A 112 kg steel counterweight climbs inside a column at 1 m/s. Two of these parts, clamped between its slabs, steer it along two bars. No one can grease them.

Seen from above, measured from the chain's line:
- Guide bars: painted steel, 10 mm thick, on the line to left and right, from 164 mm out to the walls at 184 mm.
- Two M10 tie rods, 33 mm to either side.
- Slabs above and below: 300 mm wide, from 108 mm in front to 129 mm behind, with a 100 mm notch from the back and 48 × 34 mm cut from the front corners.
- Cable duct in that notch, 80 mm wide, its front 33 mm behind the line.
- Two parking bosses on the column's front wall, which the counterweight passes: 30 mm in diameter, 130 mm to either side, their ends 87 mm in front of the line.
- Side load up to 100 N when the column stops hard.

240 a year.

Dry sliding on paint at 1 m/s calls for acetal: it needs no grease and spares the bars. The load is light, so a 10 mm sheet is enough, and the whole shape is flat, which makes it a plain routed piece. A laser is the wrong tool here: hot acetal gives off formaldehyde and catches fire easily, with a flame that is hard to see. A 4 mm cutter leaves a radius of 2 mm in the slots' inner corners, and the bars' corners still clear it by 0.6 mm.

The body repeats the slabs' outline, so the tie rods clamp the stack over its full area and the plastic isn't crushed at two spots. A strip 50 mm wide and 354 mm long runs across it and reaches to 7 mm from each wall. It fills the notch a little, yet leaves 8 mm to the duct.

Each end of the strip has a slot 12 mm wide for the 10 mm bar, cut in to 163 mm. That gives 1 mm of play on every side, enough for bars that are welded in and not machined. The tie rods pass through 11 mm holes.

The model, in CadQuery:

```python
"""Weight shoe."""

import cadquery as cq

CLEAR = {4: 4.5, 5: 5.5, 6: 6.6, 8: 9, 10: 11, 12: 13.5, 16: 18}  # clearance holes: ISO 273 medium, but 18 for M16
COLUMN_W = 380
SHELL_T = 6
GUIDE_W = 20
GUIDE_T = 10
ANCHOR_SCREW_X = 33
SLAB_W = 300
SLAB_Y = (-108, 129)
SLAB_R = 10
SLAB_NOTCH = (100, 15)
SLAB_CORNER = (48, 34)  # cut from each front corner, to pass the parking bosses
SHOE_T = 10
SHOE_W = 50
SHOE_SPAN = 354
SHOE_PLAY = 1

INSIDE_X = COLUMN_W / 2 - SHELL_T
ANCHOR_HOLES_X = [(-ANCHOR_SCREW_X, 0), (ANCHOR_SCREW_X, 0)]


def slab(thickness):
    """Open at the back for the cable duct; its centre of gravity lies 4 mm behind the chain."""
    notch = (
        cq.Workplane("XY")
        .center(0, SLAB_NOTCH[1] + SLAB_W / 2)
        .rect(SLAB_NOTCH[0], SLAB_W)
        .extrude(thickness)
    )
    corners = (
        cq.Workplane("XY")
        .center(0, SLAB_Y[0])
        .rarray(SLAB_W, 1, 2, 1)
        .rect(2 * SLAB_CORNER[0], 2 * SLAB_CORNER[1])
        .extrude(thickness)
    )
    return (
        cq.Workplane("XY")
        .center(0, sum(SLAB_Y) / 2)
        .rect(SLAB_W, SLAB_Y[1] - SLAB_Y[0])
        .extrude(thickness)
        .cut(notch)
        .cut(corners)
        .edges("|Z")
        .fillet(SLAB_R)
    )


bar = cq.Workplane("XY").rect(SHOE_SPAN, SHOE_W).extrude(SHOE_T).edges("|Z").fillet(5)
guides = (
    cq.Workplane("XY")
    .rarray(2 * INSIDE_X, 1, 2, 1)
    .rect(2 * (GUIDE_W + SHOE_PLAY), GUIDE_T + 2 * SHOE_PLAY)
    .extrude(SHOE_T)
)

shoe = (
    slab(SHOE_T)
    .union(bar)
    .cut(guides)
    .faces(">Z")
    .workplane(origin=(0, 0, SHOE_T))
    .pushPoints(ANCHOR_HOLES_X)
    .hole(CLEAR[10])
)

result = shoe
```
